- Closes an opening in a painting robot's arm and carries its air valves. Datum: centre of the seat, Y up the arm; dimensions in mm.
- Seat: 144 x 410, flat, may be tapped; opening 100 x 360. A rubber gasket lies between.
- Behind, in the purged room: a valve island, 94 wide, Y -140 to 14. It has M5 threads at X ±24, Y 8, -64 and -134. Its 24 ports, at X ±12 and ±36, Y -8, -29, -50, -78, -99 and -120, need M10 push-in fittings on the outside.
- In front: a valve box centred at Y 108, foot 136 x 156, M5 screws at 120 x 132. Cables and plugs pass into it from the room.
- Space for later fittings at Y -164, shut meanwhile by a plate 112 x 46 with M5 screws at 96 x 32.
- 25 mbar inside; IP66; solvent.
- 300 yearly.

The plate has to be lid, manifold face and bracket at once. It takes the seat's full 144 x 410 mm.

Thickness follows from the threads: the M10 fittings and the M5 screws of box and blanking plate all hold in the plate itself, so it is 8 mm. That also stiffens the edge beside the valve box. The box's foot covers the rim there, so the nine M6 cover screws leave 204 mm free on each side.

Twenty-four M10 threads lie over the island's ports. Six clearance holes draw the island up against the back, so its port seals close directly on the plate and no tubes are needed between. The six 5.5 mm holes lie outside those seals and lead into the purged room, and plain screw heads don't seal them to IP66: each screw has an M5 bonded sealing washer under its head, of stainless steel with FKM against the solvent. At 9 mm across it clears the blanking plate by 2.5 mm; it is 1 mm thick, so an M5 x 16 screw holds 7 mm in the island.

A 70 x 100 mm window leads cables into the box, and a 72 x 24 mm one is kept for later fittings.

Sheet of 5052-H32 is laser-cut, then tapped; no face needs milling. Anodising resists solvent and adds only 10 µm.

The model, in CadQuery:

```python
"""Valve plate."""

import cadquery as cq

CLEAR = {5: 5.5, 6: 6.6}


def corners(x, y, center=(0, 0)):
    return [(center[0] + sx * x, center[1] + sy * y) for sx, sy in ((1, 1), (-1, 1), (-1, -1), (1, -1))]


def slab(x, y, radius, center=(0, 0)):
    """A plate of half sizes x and y with rounded corners."""
    return (
        cq.Workplane("XY")
        .center(*center)
        .rect(2 * x, 2 * y)
        .extrude(VALVE_PLATE_T)
        .edges("|Z")
        .fillet(radius)
    )


VALVE_SCREWS = [(x, y) for x in (-62, 62) for y in (-194, -110, -10)] + [(0, -194), (-62, 194), (62, 194)]
VALVE_PLATE_T = 8
BOX_SEAT = (0, 108)
BOX_POINTS = corners(60, 66, BOX_SEAT)
FITTINGS = [(x, y) for y in (-8, -29, -50, -78, -99, -120) for x in (-36, -12, 12, 36)]
ISLAND_SCREWS = [(x, y) for x in (-24, 24) for y in (8, -64, -134)]  # each has a bonded sealing washer under its head
BLANK = (0, -164)  # a blanking plate shuts the place for further fittings
BLANK_POINTS = corners(48, 16, BLANK)

result = (
    slab(72, 205, 10)
    .cut(slab(35, 50, 12, BOX_SEAT))
    .cut(slab(36, 12, 6, BLANK))
    .faces(">Z")
    .workplane(origin=(0, 0, VALVE_PLATE_T))
    .pushPoints(VALVE_SCREWS)
    .hole(CLEAR[6])
    .pushPoints(BOX_POINTS + BLANK_POINTS)
    .hole(5)
    .pushPoints(FITTINGS)
    .hole(10)
    .pushPoints(ISLAND_SCREWS)
    .hole(CLEAR[5])
)
```
